- Needed: 2,000,000 a year, one in each terminal block.
- It carries 24 A, and 300 A for 1 s, between two wires that come down from above.
- Datum, mm: x from the block's middle, y from its open side, z up.
- Housing: floor at z 16.9, back wall at y 4.6, end walls at x ±21.35. The neighbour closes y = 0.
- Wires: guided by 3.0 holes centred on x ±18.75, y 2.55. Each is pressed outward on a contact face at x ±20.25, between z 20 and 24, with about 10 N. Loose strands must not escape towards y = 0.
- Springs: each tail is a strip 0.3 x 3.3, upright at x ±13.4, centred on y 2.9. It ends in a tongue 1.5 wide and 0.85 long, and pushes towards the middle. It needs backing up to z 20.9.
- Two jumper pins, made to suit, come down at x −7.35 and −2.65, y 2.6.
- Dry indoor air.

Copper ETP is chosen for its low loss, and tin keeps the contact faces sound. A progressive die makes the whole bar from 0.9 mm strip, with inner bend radii of 0.75 mm.

The section is what has to be guarded. The run is 4.45 x 0.9 = 4.0 mm². Each upright gives up width to a side flange that keeps strands in, and holds 2.8 x 0.9 = 2.52 mm². At 300 A that is 119 A/mm², or about 80 K in 1 s.

Each spring tail leans on a lug lanced from the bar, so the clamp's force closes in copper and not in plastic. The lug's window is 1.6 mm wide where the tongue stands. It then narrows to 1.1 mm, and the two steps trap the tongue with 0.05 mm to spare. The window leaves 2.57 mm², as do the two 1.9 x 1.6 mm jumper holes.

The part in OpenSCAD (millimetres):

```openscad
// Current bar.

$fn = 96;
eps = 0.01;

PITCH = 5.2;
MID = PITCH / 2;
BACK = 4.6;
BAR_T = 0.9;
BAR_FRONT = 0.15;
BAR_Z = 16.9;
BAR_SHOULDER = 18.0;
BAR_NECK = 18.9;
BAR_R = 0.75;  // the side flanges fold round this radius too
BAR_K = 0.38;
BAR_TOP = BAR_Z + BAR_T;
FLANGE_BACK = BAR_FRONT + BAR_T;
FOLD = PI / 2 * (BAR_R + BAR_K * BAR_T);
CONTACT_X = 20.25;
UPRIGHT_FRONT = FLANGE_BACK + BAR_R;
UPRIGHT_TOP = 26.3;
FLANGE_X = 17.2;
FLANGE_Z = 19.7;
CORNER_R = 0.45;
LUG_X = 13.25;
LUG_TOP = 20.9;
CLAMP_Y = 2.9;  // the lug is lanced from behind the front edge, in the plane of the spring
LUG_W = 1.1;
LUG_FOOT_W = 1.6;
LUG_ROOT = LUG_X - BAR_T - BAR_R;
WINDOW_END = LUG_ROOT + FOLD + LUG_TOP - BAR_TOP - BAR_R;
JUMPER_X = -5.0;
JUMPER_PITCH = 4.7;
JUMPER_L = 1.9;
JUMPER_W = 1.6;
JUMPER_R = 0.2;
JUMPER_HOLES = [for (side = [-1, 1]) [JUMPER_X + side * JUMPER_PITCH / 2, MID]];
SPRING_T = 0.3;  // the spring's tail, which stands between the lug and the steps
STEP_X = LUG_X + SPRING_T + 0.05;

outer = CONTACT_X + BAR_T;
inner = LUG_X - BAR_T;
step = LUG_TOP - (WINDOW_END - STEP_X);

function arc(centre, r, from, to) =
    [for (k = [0:24]) let (a = from + (to - from) * k / 24) centre + r * [cos(a), sin(a)]];

module oblong(x0, x1, z0, z1) {
    translate([x0, z0]) square([x1 - x0, z1 - z0]);
}

// A strip of the bar's thickness that runs along x from x0 and folds up at x1.
module folded(x0, x1, y0, y1) {
    centre = [x1 - BAR_T - BAR_R, y0 + BAR_T + BAR_R];
    polygon(concat(
        [[x0, y0]],
        arc(centre, BAR_R + BAR_T, -90, 0),
        [[x1, y1], [x1 - BAR_T, y1]],
        arc(centre, BAR_R, 0, -90),
        [[x0, y0 + BAR_T]]
    ));
}

// An outline in x and z, drawn from one depth to another.
module prism(start, end) {
    translate([0, end, 0]) rotate([90, 0, 0]) linear_extrude(end - start) children();
}

// An outline in x and y, drawn from one height to another.
module column(start, end) {
    translate([0, 0, start]) linear_extrude(end - start) children();
}

module side_flange() {
    intersection() {
        column(FLANGE_Z - eps, UPRIGHT_TOP + eps)
            folded(FLANGE_X - eps, outer, BAR_FRONT, BACK);
        prism(BAR_FRONT - eps, BACK + eps) hull() {
            for (z = [FLANGE_Z + CORNER_R, UPRIGHT_TOP - CORNER_R])
                translate([FLANGE_X + CORNER_R, z]) circle(CORNER_R);
            oblong(CONTACT_X, outer + eps, FLANGE_Z, UPRIGHT_TOP);
        }
    }
}

// The cut round the right lug: wide at its root, where the spring's tongue stands, and narrow beyond the steps.
module lug_window() {
    prism(CLAMP_Y - LUG_FOOT_W / 2, CLAMP_Y + LUG_FOOT_W / 2)
        oblong(LUG_ROOT, STEP_X, BAR_Z - eps, BAR_TOP + eps);
    prism(CLAMP_Y - LUG_W / 2, CLAMP_Y + LUG_W / 2)
        oblong(LUG_ROOT + eps, WINDOW_END, BAR_Z - eps, BAR_TOP + eps);
}

module lug() {
    prism(CLAMP_Y - LUG_FOOT_W / 2, CLAMP_Y + LUG_FOOT_W / 2)
        folded(LUG_ROOT - 1, LUG_X, BAR_Z, step);
    prism(CLAMP_Y - LUG_W / 2, CLAMP_Y + LUG_W / 2)
        oblong(inner, LUG_X, step - eps, LUG_TOP);
}

module right_half() {
    difference() {
        union() {
            // right half: run and upright, with the wider front edge
            prism(UPRIGHT_FRONT, BACK) folded(-eps, outer, BAR_Z, UPRIGHT_TOP);
            column(BAR_Z, BAR_TOP) polygon([
                [-eps, BAR_FRONT], [BAR_SHOULDER, BAR_FRONT], [BAR_NECK, UPRIGHT_FRONT],
                [BAR_NECK, UPRIGHT_FRONT + eps], [-eps, UPRIGHT_FRONT + eps]
            ]);
            side_flange();
        }
        // the lug's window, its wide foot and its narrow top
        lug_window();
    }
    lug();
}

difference() {
    union() {
        right_half();
        mirror([1, 0, 0]) right_half();
    }
    for (hole = JUMPER_HOLES)
        translate([hole[0], hole[1], BAR_Z - eps])
            linear_extrude(BAR_T + 2 * eps)
                offset(r = JUMPER_R)
                    square([JUMPER_L - 2 * JUMPER_R, JUMPER_W - 2 * JUMPER_R], center = true);
}
```
